- Closes the service opening behind a belt pulley that turns at 3,000 rpm, to keep fingers and hall dust out.
- Datum: the opening's centre, on the flat back of the housing. The opening is 80 wide and 68 high, with 10 mm corners.
- The housing has four M4 threads at (±45, ±30), in a 6 mm wall.
- The pulley's end stays 5.5 mm inside the wall's outer face.
- The customer takes the cover off to guide the belt and try its tension.
- Room on the housing: 58 mm to each side, 62 above, and 61 below, where a joint's base begins.
- It carries no load. 360 a year.

Nothing presses on this cover and nothing reaches out to it, so a flat sheet will do. I laser-cut it from 2 mm 5052-H32 and anodise it; there is no bend and no tool.

At 104 x 88 it laps the opening by 12 mm at the sides and 10 mm above and below. The side lap has to hold the screws, which sit 5 mm outside the opening and 7 mm inside the cover's edge. The lower edge is 44 mm from the centre, 17 mm clear of the joint's base, so the cover comes off with the joint in place. The holes are 4.5 mm for M4, and the corners have a 5 mm radius.

CAD program (CadQuery, mm):

```python
"""Belt cover. The origin is 102.5 mm below the opening's centre, in the cover's outer face; Y points up and Z into the housing."""

import cadquery as cq


def both(x, y):
    return [(-x, y), (x, y)]


def square(x, y, y0=0):
    return both(x, y0 + y)[::-1] + both(x, y0 - y)


CENTRES = 102.5
COVER_W, COVER_H, COVER_R, COVER_T, COVER_SCREWS = 104, 88, 5, 2, square(45, 30, CENTRES)

cover = (
    cq.Workplane("XY")
    .center(0, CENTRES)
    .rect(COVER_W, COVER_H)
    .extrude(COVER_T)
    .edges("|Z")
    .fillet(COVER_R)
)
cover = cover.cut(cq.Workplane("XY").pushPoints(COVER_SCREWS).circle(4.5 / 2).extrude(COVER_T))

result = cover
```
